- Holds the battery of a robotic mower down in its bay, also when the machine lies on its back or travels in a van.
- Datum: x from the centreline, y forward from the wheel axle, z from the tops of four screw bosses.
- Bosses: 8.6 mm across, for 4.2 mm screws, at x ±70, y -63 and y 34.
- Pack: 0.7 kg, 80 mm wide and 130 long, centred at y -15, its top at z -3. A foam pad of 40 x 110 x 4 mm goes between pack and retainer.
- Load: 3 g on the pack, 21 N upward.
- Leads to keep clear: the pack's, 5 mm thick, rises at x -30, y -15. The wheel motors' leads, also 5 mm, rise past x ±59, y -12. All of them cross above z 15.
- Dry, closed housing, warmed by motors.
- 20,000 a year.

The retainer has to press on the middle of the pack, reach bosses outside it and leave three leads free. That gives an outline with a waist: 44 mm wide where the leads rise, and 158 mm across the ears that take the screws.

The underside is flat on the bosses, so the 3 mm gap to the pack squeezes the 4 mm pad by a quarter. The pack is then held without rattling, and its tolerance goes into the foam.

I mould it in glass-filled polyamide, which stays stiff when warm and creeps little under the pad's steady push. A 2.6 mm plate alone would bow between the ears. A rim 9 mm high and crossed ribs about 1.7 mm thick stiffen it for little material. The ribs stop short of the screws, which leaves flat room for their heads and the driver. Everything draws in one direction, so the tool needs no slides.

CAD program (CadQuery, mm):

```python
"""Battery retainer."""

import math
import cadquery as cq

SIDES = (-1, 1)
SCREW = (4.2, 3.3, 4.6, 8.6)


def tan(degrees):
    return math.tan(math.radians(degrees))


def pairs(*places):
    return [(s * x, *rest) for x, *rest in places for s in SIDES]


def both(half):
    """A whole outline from its right half, which runs from the rear to the front."""
    return half + [(-x, *rest) for x, *rest in half[::-1]]


def outline(corners, z=0, inset=0):
    """A wire through corners (x, y, radius), anticlockwise, drawn in by inset."""
    points, turns = [cq.Vector(x, y, z) for x, y, _ in corners], []
    for i, (p, corner) in enumerate(zip(points, corners)):
        a = (p - points[i - 1]).normalized()
        b = (points[(i + 1) % len(points)] - p).normalized()
        p = p + cq.Vector(-a.y - b.y, a.x + b.x, 0) * (inset / (1 + a.dot(b)))
        half = a.getAngle(b) / 2
        r = max(corner[2] - math.copysign(1, a.cross(b).z) * inset, 0.3)
        turns.append((
            p - a * (r * math.tan(half)),
            p + (b - a).normalized() * (r * (1 / math.cos(half) - 1)),
            p + b * (r * math.tan(half)),
        ))
    edges = []
    for i, turn in enumerate(turns):
        edges += [cq.Edge.makeLine(turns[i - 1][2], turn[0]), cq.Edge.makeThreePointArc(*turn)]
    return cq.Wire.assembleEdges(edges)


def prism(corners, z0, z1, inset=0, draft=1):
    """The outline holds at z0 and narrows by the draft toward z1."""
    lean = abs(z1 - z0) * tan(draft)
    wires = [outline(corners, z0, inset), outline(corners, z1, inset + lean)]
    return cq.Workplane(obj=cq.Solid.makeLoft(wires, True))


RETAINER_SCREWS = pairs((70, -63), (70, 34))


def make_battery_retainer():
    plate = both([(52, -92, 5), (60, -74, 3), (79, -74, 9), (79, -52, 9), (22, -50, 8), (22, 16, 8), (79, 23, 9), (79, 45, 9), (60, 45, 3), (54, 55, 4)])
    pitch = 12  # half the diagonal of a cell; the crossed ribs lie 17 apart

    low, high = 58.5, 58.5 - 9 * tan(1)
    middle = (
        cq.Workplane("XZ")
        .polyline([(-low, 1), (low, 1), (high, 10), (-high, 10)])
        .close()
        .extrude(100, both=True)
    )
    cell = (
        cq.Workplane("XY", origin=(0, 0, 2))
        .polygon(4, 2 * (pitch - 0.9 * math.sqrt(2)))
        .workplane(offset=7)
        .polygon(4, 2 * (pitch - (0.9 - 7 * tan(0.6)) * math.sqrt(2)))
        .loft(ruled=True)
        .val()
    )
    cells = (
        cq.Workplane("XY")
        .pushPoints([(pitch * i, pitch * j - 8) for i in range(-5, 6) for j in range(-7, 7) if (i + j) % 2 == 0])
        .eachpoint(lambda place: cell.moved(place))
    )
    lattice = prism(plate, 2, 8, inset=1, draft=0).intersect(middle).cut(cells)

    screws = cq.Workplane("XY", origin=(0, 0, -1)).pushPoints(RETAINER_SCREWS).circle(SCREW[2] / 2).extrude(4)
    return (
        prism(plate, 0, 9)
        .cut(prism(plate, 10, 2.6, inset=2.2))
        .union(lattice)
        .cut(screws)
    )


result = make_battery_retainer()
```
